- The pin carries a chain sheave at the top of a forklift's inner mast. It stands still, and the sheave turns on it.
- Lugs: two plates, each 12 mm thick, with inner faces 49 mm apart and reamed 25 mm holes in line.
- Sheave: two ball bearings of 25 mm bore and 17 mm width, their middles 27 mm apart, centred between the lugs.
- Load: 17 kN downward, when the relief valve opens with the forks overloaded.
- It must come out by hand tools when a bearing is changed, and must not wander sideways.
- Indoor use, lightly oiled.
- 300 a year.

Bending is checked first. Each lug carries 8.5 kN, and its middle lies 30.5 - 13.5 = 17 mm from the nearer bearing's. That gives 145 N m, and a 25 mm pin has a section modulus of 1530 mm³, so it sees about 95 MPa. C45 carries this without hardening, and since the bearings do the turning, the pin needs no hard surface.

It is turned from bar to 24.97 mm, so it slides through lugs and bearings by hand. A head of 32 x 4 mm stops it on one side. On the other, a groove of 23.9 mm takes a standard circlip for 25 mm shafts, which comes off with pliers.

The lugs measure 49 + 24 = 73 mm over their outer faces. I put the groove 74 mm from the head, so the welded lugs may be a little off and the circlip still goes on. The end is chamfered by 1 mm to find the holes.

CAD program (FreeCAD, mm):

```python
"""Sheave pin."""

import FreeCAD as App
import Part
from FreeCAD import Vector

STACK_PLAY = 1
SHIM = (25, 35, 2)
SHEAVE_W = 44
SHEAVE_PIN_D = 25
LUG_T = 12
LUG_GAP = SHEAVE_W + 2 * SHIM[2] + STACK_PLAY


def section(corners):
    """The half section (radius, height) of a turned piece."""
    points = [Vector(x, 0, z) for x, z in corners]
    return Part.Face(Part.makePolygon(points + points[:1]))


PIN_GRIP = LUG_GAP + 2 * LUG_T + STACK_PLAY

r, end = SHEAVE_PIN_D / 2 - 0.015, PIN_GRIP + 4
pin = section([
    (0, -4), (15, -4), (16, -3), (16, 0), (r, 0),
    (r, PIN_GRIP), (11.95, PIN_GRIP), (11.95, PIN_GRIP + 1.3), (r, PIN_GRIP + 1.3),
    (r, end - 1), (r - 1, end), (0, end),
]).revolve(Vector(0, 0, 0), Vector(0, 0, 1), 360)

result = pin
Part.show(result)
```
